For a welding robot's hand, design the housing round the last reducer and the tool flange's bearing. Let z = 0 be the hand's front face, 76 mm across, with eight M3 threads on a 68 mm circle, and z point to the tool. Stacked on that face are an input housing rim (59.8 mm diameter, to z = 4, set on the hand with flange sealant), the reducer's toothed ring (60 mm, to 10.5), a spacer (54.9 mm, to 33.5) and a crossed-roller bearing (55 mm, to 43.5). The housing must centre ring and bearing on one axis and clamp the stack endwise. The turning flange begins at z = 50, on a 35 mm hub that needs a 45 × 4 mm lip seal. Its rim, 52 mm across, has a 3 mm notch for a gauge blade, which at zero is in line with one of the M3 threads. A 5 kg load has its centre at z = 164, 50 mm off the axis. Grease stays in and splashes out (IP54). The tool's zero position must be readable here. Yearly need: 300.

Everything here depends on one axis, so the nose is turned from 6061-T6 with two seats cut in a single chucking: 60 mm for the toothed ring and 55 mm for the bearing. A 45 mm bore at the front holds the seal.

The load's moment at the root is only 5 × 9.81 × 0.171 = 8.4 N m, so 3 mm of wall round the bearing is enough. A lip at z = 43.5 bears on the bearing's outer ring. The nose itself starts at z = 0.5, so its eight M3 screws pull the lip against the stack, and not the nose against the hand.

That gap is sealed by an O-ring in a groove 2 mm wide, which presses on the input housing's rim. The root is 76 mm across and ends at z = 19, with counterbores for the screw heads. Ahead of it the nose narrows to 61 mm, which just clears those heads. A 3 mm notch in the front edge takes the zeroing gauge.

CAD program (build123d, mm):

```python
"""Wrist nose."""

import math
from typing import NamedTuple
from build123d import *

EDGE = 0.5  # lead-in chamfer
PITCH = {3: 0.5, 4: 0.7, 5: 0.8, 6: 1, 8: 1.25, 10: 1.5, 12: 1, 16: 2, 20: 1.5, 25: 1.5, 30: 0.75, 32: 1.5, 36: 1.5, 40: 1.5}
CLEARANCE = {3: 3.4, 4: 4.5, 5: 5.5, 6: 6.6, 8: 9, 10: 11}
X, Y, Z = Vector(1, 0, 0), Vector(0, 1, 0), Vector(0, 0, 1)


def facing(at, way):
    """The plane through a point that looks along way."""
    return Plane(at, x_dir=Y if abs(way.X) > 0.9 else X, z_dir=way)


def level(z, way=Z):
    return facing((0, 0, z), way)


def polar(radius, angle):
    return radius * math.cos(math.radians(angle)), radius * math.sin(math.radians(angle))


def ring(count, circle, start=None):
    """Even spots on a bolt circle, half a pitch off the x axis unless start is given."""
    start = 180 / count if start is None else start
    return [polar(circle / 2, start + 360 * k / count) for k in range(count)]


def rounded(u0, v0, u1, v1, radius=0):
    return [(u0, v0, radius), (u1, v0, radius), (u1, v1, radius), (u0, v1, radius)]


class Holes(NamedTuple):
    """Holes of one size in a face that looks out of the metal."""

    face: Plane
    spots: list
    d: float
    depth: float  # of the thread, or of the plain hole
    kind: str = "tapped"  # tapped, plain or reamed
    through: bool = False
    counterbore: tuple = ()  # diameter, depth
    edge: float = 0  # chamfer at the hole's own mouth, where a hand can meet it

    @property
    def drill(self):
        return round(self.d - (PITCH[self.d] if self.kind == "tapped" else 0.2 if self.kind == "reamed" else 0), 1)

    @property
    def drill_depth(self):
        return self.depth + (0 if self.through else 3 * PITCH[self.d] if self.kind == "tapped" else 1 if self.kind == "reamed" else 0)

    def seats(self, grip=0):
        """Where the screws bear, grip above the face."""
        return [self.face.location * Pos(u, v, grip) for u, v in self.spots]

    def threads(self):
        ends = [[list(self.face.from_local_coords((u, v, z))) for z in (0, -self.depth)] for u, v in self.spots]
        return [{"male": False, "d": self.d, "pitch": PITCH[self.d], "from": a, "to": b} for a, b in ends]


class Seat(NamedTuple):
    """A machined bore with a flat floor, or a through bore, with its lead-in."""

    face: Plane
    d: float
    depth: float
    edge: float = EDGE


class Groove(NamedTuple):
    """A turned groove about z, from the diameter mouth to the diameter d."""

    start: float
    width: float
    mouth: float
    d: float


class Mark(NamedTuple):
    """One of a joint's two notches, which a gauge blade lines up at zero; it lies in the rim at the origin of face, whose x points outward."""

    face: Plane
    length: float = 8


class Arris(NamedTuple):
    """A cut edge that a hand meets, and that is broken by EDGE. It runs through corners of an outline on its face, with the metal on its left."""

    face: Plane
    points: list
    closed: bool = False

    @property
    def legs(self):
        return corners(self.points)[:None if self.closed else -1]


MARK_W = 3  # width and depth of the notches
THIN_GROOVE = (2, 1.2)


def clear(face, spots, thread, depth, counterbore=()):
    return Holes(face, spots, CLEARANCE[thread], depth, "plain", True, counterbore)


def cord_groove(start, bore, shaft):
    """The groove in a bore for an O-ring that seals on a shaft."""
    return Groove(start, THIN_GROOVE[0], bore, round(shaft + 2 * THIN_GROOVE[1], 1))


def rim(face, out, radius):
    return Plane(face.origin + out.normalized() * radius, out, face.z_dir)


TILT_FRONT = -41
TILT_R = 38
NOSE_STEP, NOSE_L, NOSE_D = 19, 48, 61
FLANGE_HUB = 35
SPLINE_Z = 45
SPLINE_D = 60
SPLINE_T = 6.5
INPUT_FLANGE = SPLINE_D - 0.2
NOSE_GROOVE = cord_groove(1.5, SPLINE_D, INPUT_FLANGE)
CUP_END = 71.5
TIP_BEARING, TIP_SEAL = (30, 55, 10), (FLANGE_HUB, 45, 4)  # crossed-roller bearing, lip seal
HUB_THREAD_L = 3
TIP_BEARING_Z = CUP_END + HUB_THREAD_L
NOSE_RING = clear(level(NOSE_STEP), ring(8, 68, 0), 3, NOSE_STEP - EDGE, (6, 5))
NOSE_MARK = Mark(rim(level(NOSE_L), Y, NOSE_D / 2), 2.5)


def corners(points):
    """A closed outline of (u, v) or (u, v, radius) as legs: (start, end, None) straight, (start, end, (middle, radius)) round, radius positive to the left."""
    turns = []
    for k, point in enumerate(points):
        here, radius = Vector(*point[:2]), point[2] if len(point) > 2 else 0
        back, on = ((Vector(*points[j % len(points)][:2]) - here).normalized() for j in (k - 1, k + 1))
        half = math.radians(back.get_angle(on)) / 2
        run = radius / math.tan(half) if radius else 0
        middle = here + (back + on).normalized() * (radius / math.sin(half) - radius) if radius else here
        turns.append((here + back * run, here + on * run, (middle, math.copysign(radius, on.cross(back).Z)) if radius else None))
    legs = []
    for turn, following in zip(turns, turns[1:] + turns[:1]):
        legs += [leg for leg in (turn, (turn[1], following[0], None)) if (leg[1] - leg[0]).length > 1e-6]
    return legs


def outline(points, plane=Plane.XY):
    """A sketch of a polygon with rounded corners."""
    with BuildSketch(plane) as sketch:
        with BuildLine():
            for start, end, arc in corners(points):
                ThreePointArc(start, arc[0], end) if arc else Line(start, end)
        make_face()
    return sketch.sketch


def prism(points, plane, height, taper=0, mode=Mode.ADD):
    """Extrudes an outline; it narrows by taper degrees away from its plane."""
    face = outline(points, plane).face()
    way = plane.z_dir * math.copysign(1, height)
    extrude(face if face.normal_at().dot(way) > 0 else -face, abs(height), taper=taper, mode=mode)


def turned(profile, plane=Plane.XY, mode=Mode.ADD):
    """Revolves an outline of (radius, z) about the plane's normal."""
    revolve(outline(profile, Plane(plane.origin, plane.x_dir, -plane.y_dir)), Axis(plane.origin, plane.z_dir), mode=mode)


def stepped(start, *steps, inside=False, edge=EDGE):
    """The (radius, z) line of a shaft or bore from z = start through steps of (diameter, to z), with its outer corners chamfered."""
    line, into = [], 1 if inside else -1
    for k, (d, end) in enumerate(steps):
        for z, way, j in ((start, 1, k - 1), (end, -1, k + 1)):
            drop = (steps[j][0] - d) / 2 * into if 0 <= j < len(steps) else edge
            c = drop if drop < 1.3 * edge else edge
            line += [(d / 2 + into * c, z), (d / 2, z + way * c)][::way] if c > 0.1 else [(d / 2, z)]
        start = end
    return [p for p, before in zip(line, [None, *line]) if p != before]


def section(outside, inside=None):
    """Closes the lines of an outside and a bore into the outline that is revolved."""
    return [*outside, *(inside or [(0, outside[0][1]), (0, outside[-1][1])])[::-1]]


def bore(seat):
    r, c = seat.d / 2, seat.edge
    mouth = [(r + c, 0), (r, -c)] if c else [(r, 0)]
    turned([(0, 0), *mouth, (r, -seat.depth), (0, -seat.depth)], seat.face, Mode.SUBTRACT)


def notch(mark):
    prism(rounded(-MARK_W, -MARK_W / 2, 2 * MARK_W, MARK_W / 2, MARK_W / 2), mark.face, -mark.length, mode=Mode.SUBTRACT)


def break_along(face, legs):
    wedge = [(1.5 * EDGE, EDGE / 2), (-EDGE / 2, EDGE / 2), (-EDGE / 2, -1.5 * EDGE)]
    with BuildPart() as chip:
        for leg in legs:
            sweep(outline(wedge, Plane(leg @ 0, face.z_dir.cross(leg % 0), leg % 0)), leg)
    add(chip.part, mode=Mode.SUBTRACT)


def break_edge(arris):
    break_along(arris.face, [arris.face * (Edge.make_three_point_arc(start, arc[0], end) if arc else Edge.make_line(start, end)) for start, end, arc in arris.legs])


def recess(groove):
    turned(rounded(min(groove.mouth, groove.d) / 2, groove.start, max(groove.mouth, groove.d) / 2, groove.start + groove.width), mode=Mode.SUBTRACT)


def drill(*patterns):
    """Cuts hole patterns; a blind hole ends in the drill's point."""
    for holes in patterns:
        r, c, (wide, deep) = holes.d / 2, holes.edge, holes.counterbore or (0, 0)
        if wide:
            line = [(0, 0), (wide / 2, 0), (wide / 2, -deep), (r + c, -deep)]
        else:
            line = [(0, c), (r + 2 * c, c)]
        line += [*[(r, -deep - c)] * (c > 0), (r, -holes.depth)]
        if holes.drill_depth > holes.depth:
            line += [(holes.drill / 2, -holes.depth), (holes.drill / 2, -holes.drill_depth)]
        line.append((0, -holes.drill_depth - (0 if holes.through else 0.3 * holes.drill)))
        with BuildPart() as hole:
            turned(line)
        add([hole.part.moved(place) for place in holes.seats()], mode=Mode.SUBTRACT)


def machine(features):
    for feature in features:
        {Seat: bore, Holes: drill, Mark: notch, Groove: recess, Arris: break_edge}[type(feature)](feature)


def wrist_nose_lines():
    """Its screws draw its lip against the bearing, the spacer, the circular spline and the input housing."""
    _, outer, width = TIP_BEARING
    outside = stepped(EDGE, (2 * TILT_R, NOSE_STEP), (NOSE_D, NOSE_L))
    return outside, stepped(EDGE, (SPLINE_D, SPLINE_Z + SPLINE_T + EDGE + TILT_FRONT), (outer, TIP_BEARING_Z + width + TILT_FRONT), (TIP_SEAL[1], NOSE_L), inside=True)


with BuildPart() as nose:
    turned(section(*wrist_nose_lines()))
    machine([NOSE_GROOVE, NOSE_RING, NOSE_MARK])

result = nose.part
```
